This part joins the front ends of a router bed's slats and rests the bed on two mounts. It also holds the far end of a drive screw. The datum is the lower front edge of the bed, at mid-width; the bed is 965.2 mm wide.

- Slat threads, M6, face forward at height 17. They lie 28 either side of slat centres at ±38.1, ±114.3 and so on (12 slats), plus two at ±469.9.
- The slats end 6 behind the datum; a closing plate fills the gap.
- Mounts with a 28 mm top stand below at x ±429, 24 behind the datum. Each has an M8 screw from below and carries 800 N.
- The screw's bearing block hangs below, 26 to 40 behind the datum, with M5 screws at x ±19. The screw axis is 29 below the bed, and the block needs 16 above that axis.
- A stalled drive pushes the block forward with 700 N.
- A moving nut comes to 46 behind the datum.

Make 200 a year, for a dry workshop.

The job needs one face in front of the slats and one below them, which is what stock angle gives. A 50 × 50 × 10 angle in 6063 is sawn to 965.2, drilled, tapped and anodised with its threads masked.

The lower leg reaches 40 back. The slats rest on 34 of that, so the 26 front screws clamp the bed and needn't carry its weight. The leg also covers the whole 28 mm mount and the bearing block, and ends 6 short of the moving nut.

With 10 mm thickness, 19 remains above the screw axis where the block needs 16. It also gives the M8 and M5 threads 10 mm of length. When the drive stalls, 700 N acts 19 below the leg. Over the 7 mm from the block's edge to its screws that makes 700 × 19 / 7 ≈ 1,900 N, or 950 N for each M5.

The model, in build123d:

```python
"""Front angle."""

import math
from typing import NamedTuple
from build123d import *

SLOT_PITCH = 76.2
SLATS = 12
SLAT_X = [(k - (SLATS - 1) / 2) * SLOT_PITCH for k in range(SLATS)]
SLAT_LENGTH = 1109
SIDE_WIDTH = 25.4
SIDE_X = SLATS * SLOT_PITCH / 2
BED_HALF = SIDE_X + SIDE_WIDTH
BED_PLATE_T = 6
BED_LENGTH = SLAT_LENGTH + 2 * BED_PLATE_T
PORT_X = 28
PORT_Z = 17
RELIEF_THREAD = 26.44
ANGLE_LEG, ANGLE_T = 50, 10
STAND_WIDTH = 914
STAND_DEPTH = 1170
STAND_MID = 540
MOUNT_IN = 28
MOUNT_X = STAND_WIDTH / 2 - MOUNT_IN
MOUNT_Y = (STAND_MID - STAND_DEPTH / 2 + MOUNT_IN, STAND_MID + STAND_DEPTH / 2 - MOUNT_IN)
BEAM_REAR = 506
BEAM_DEPTH = 146
BEAM_MID = BEAM_REAR + BEAM_DEPTH / 2
TIE_SIZE = 50
TIE_Y = 83
HOUSING_LENGTH = 70
CAP_T = 10
NUT_LENGTH = 34
BUFFER_T = 6
OVERTRAVEL = 4
HOME = HOUSING_LENGTH + CAP_T + BUFFER_T + OVERTRAVEL  # the nut's carrier at the motor end of its working travel
TAIL_T = 14
TAIL_BOLT = 19
X_TRAVEL = 800
Y_TRAVEL = 900
X_FROM_HOME = 450
X_MOTOR_Y = BEAM_MID + TIE_Y - TIE_SIZE / 2 - X_FROM_HOME - HOME
Y_ARM_T = 16
X_TAIL, Y_TAIL = (HOME + carrier + NUT_LENGTH + travel + OVERTRAVEL + BUFFER_T for carrier, travel in ((TIE_SIZE, X_TRAVEL), (Y_ARM_T, Y_TRAVEL)))
PITCH = {3: 0.5, 4: 0.7, 5: 0.8, 6: 1, 8: 1.25, 10: 1.5, RELIEF_THREAD: 1.814}
CLEAR = {3: 3.4, 4: 4.5, 5: 5.5, 6: 6.6, 8: 9}
REAMED_OFF = 0.2
Y = Vector(0, 1, 0)
Z = Vector(0, 0, 1)
BOTH = (-1, 1)


class Holes(NamedTuple):
    """Like holes: their mouths, their direction and their section."""
    points: list
    along: Vector
    d: float
    depth: float
    thread: bool = False
    blind: bool = False
    sink: float = 0
    bore: tuple = (0, 0)
    reamed: bool = False

    @property
    def core(self):
        if self.reamed:
            return round(self.d - REAMED_OFF, 1)
        if not self.thread:
            return self.d
        drill_step = 0.5 if self.d > 13 else 0.1
        return round(round((self.d - PITCH[self.d] + 0.01) / drill_step) * drill_step, 1)

    @property
    def drilled(self):
        return self.depth + self.blind * (2 * PITCH[self.d] if self.thread else self.reamed * 0.5)


def tapped(points, along, m, depth, blind=False):
    return Holes(points, along, m, depth, thread=True, blind=blind)


def clear(points, along, m, depth):
    return Holes(points, along, CLEAR[m], depth)


def drill(*patterns):
    """Cuts these holes into the part that is being built."""
    for h in patterns:
        r, core = h.d / 2, h.core / 2
        if h.sink:
            wall = [(h.sink / 2, 3), (h.sink / 2, 0), (r, r - h.sink / 2)]
        elif h.bore[0]:
            wall = [(h.bore[0] / 2, 3), (h.bore[0] / 2, -h.bore[1]), (r, -h.bore[1])]
        else:
            wall = [(r, 1.5)]
        wall += [(r, -h.depth)]
        if h.drilled > h.depth:
            wall += [(core, -h.depth), (core, -h.drilled)]
        wall += [(0, -h.drilled - h.blind * core / math.tan(math.radians(59))), (0, wall[0][1])]
        tool = Solid.revolve(Plane.XZ * outline(wall), 360, Axis.Z)
        with Locations(*[Plane(p, z_dir=-h.along) for p in h.points]):
            add(tool, mode=Mode.SUBTRACT)


class Via(NamedTuple):
    """A point that an arc of an outline passes through, between the corners before and after it."""
    x: float
    y: float


def contour(corners):
    """A closed wire through corners (x, y) or (x, y, radius)."""
    stops, count = [], len(corners)
    for k, corner in enumerate(corners):
        p = Vector(*corner[:2])
        if len(corner) == 2:
            stops.append((p, isinstance(corner, Via)))
            continue
        a, b = ((Vector(*corners[(k + step) % count][:2]) - p).normalized() for step in BOTH)
        half = math.radians(a.get_angle(b)) / 2
        leg, rise = corner[2] / math.tan(half), corner[2] / math.sin(half) - corner[2]
        stops += [(p + a * leg, False), (p + (a + b).normalized() * rise, True), (p + b * leg, False)]
    edges = []
    for k, (p, via) in enumerate(stops):
        (q, arc), (end, _) = stops[(k + 1) % len(stops)], stops[(k + 2) % len(stops)]
        if not via and arc:
            edges.append(Edge.make_three_point_arc(p, q, end))
        elif not via and (q - p).length > 1e-6:
            edges.append(Edge.make_line(p, q))
    return Wire(edges)


def outline(corners, *voids):
    """A face within these corners, less the voids."""
    face = Face(contour(corners), [v if isinstance(v, Wire) else contour(v) for v in voids])
    return face if face.normal_at().Z > 0 else -face


SIDE_PORT_X = SIDE_WIDTH / 2
BED_PORT_X = sorted([x + side * PORT_X for x in SLAT_X for side in BOTH] + [side * (SIDE_X + SIDE_PORT_X) for side in BOTH])
ANGLE_SCREWS = clear([(x, ANGLE_T, PORT_Z) for x in BED_PORT_X], -Y, 6, ANGLE_T)
ANGLE_HOLES = [ANGLE_SCREWS, tapped([(side * MOUNT_X, MOUNT_Y[1] - BED_LENGTH, -ANGLE_T) for side in BOTH], Z, 8, ANGLE_T),
               tapped([(side * TAIL_BOLT, X_MOTOR_Y + X_TAIL + TAIL_T / 2 - BED_LENGTH, -ANGLE_T) for side in BOTH], Z, 5, ANGLE_T)]


def angle_section():
    reach = ANGLE_LEG - ANGLE_T
    return outline([(ANGLE_T, -ANGLE_T), (ANGLE_T, reach), (0, reach), (0, 0), (-reach, 0), (-reach, -ANGLE_T)])


with BuildPart() as angle:
    extrude(Plane.YZ * angle_section(), BED_HALF, both=True)
    drill(*ANGLE_HOLES)

result = angle.part
```
